A circuit board in a toy stands on supports above a plastic deck. Its rear end is on pegs; the front end needs something to keep it down. A child fits this by hand and must be able to take it off again.

Take the deck's top face as datum. The deck is 1.7 mm thick. The board is 20 mm wide and its top is 15.5 mm up. Beside it the deck has two slots, 3.2 mm long in the board's lengthwise direction, reaching from 9.3 to 12.1 mm either side of the centreline. The space under the slots is free.

The only load is the board's own weight and a tug on its leads. It is used indoors, 20,000 a year.

A U that straddles the board and hooks under the deck needs no screw and no hole in the board. I mould it in ABS, lying flat, so both hooks form in the parting direction without slides.

The legs are 1.8 mm thick and 3 mm wide, with their outer faces 12 mm from the centreline. The barbs stand out another 0.7 mm, so each leg bends in 0.6 mm to pass the slot. Over about 20 mm of free leg the strain is 3 × 1.8 × 0.6/(2 × 20²) = 0.4 %, which ABS bears again and again.

A small shoulder inside each leg bears on the last 1.1 mm of the board's edge. The crown stays 2.7 mm above the board. The hooks sit 0.3 mm below the deck, so they snap out freely even if the supports come out slightly tall.

CAD program (CadQuery, mm):

```python
"""Clip. Drawn flat: x runs across the board, y upward from 13 mm below the deck's top face. CASE_TOP is the deck's underside."""

import cadquery as cq

CASE_TOP = 11.3
CLIP_Y = 10.2
CLIP_T = 1.8
CLIP_W = 3
CLIP_TOP = 33
BARB = 0.7
MAIN_T = 1.2
MAIN_Z = 27.3
MAIN_TOP = MAIN_Z + MAIN_T

outside, hook = CLIP_Y + CLIP_T, CASE_TOP - 0.3

inner = (
    cq.Workplane("XY", origin=(0, hook - 3, 0))
    .box(2 * CLIP_Y, CLIP_TOP - hook + 3 - CLIP_T, CLIP_W, centered=(True, False, True))
    .edges("|Z and >Y")
    .fillet(2)
)
clip = (
    cq.Workplane("XY", origin=(0, hook - 3, 0))
    .box(2 * outside, CLIP_TOP - hook + 3, CLIP_W, centered=(True, False, True))
    .edges("|Z and >Y")
    .fillet(2 + CLIP_T)
    .cut(inner)
)

for s in (-1, 1):
    barb = (
        cq.Workplane("XY")
        .polyline([(s * outside, hook - 3), (s * (outside + BARB), hook - 0.5), (s * (outside + BARB), hook), (s * outside, hook)])
        .close()
        .extrude(CLIP_W / 2, both=True)
    )
    pad = cq.Workplane("XY", origin=(s * CLIP_Y, MAIN_TOP + 0.6, 0)).box(2.6, 1.2, CLIP_W)  # bears on the board
    clip = clip.union(barb).union(pad)

result = clip
```
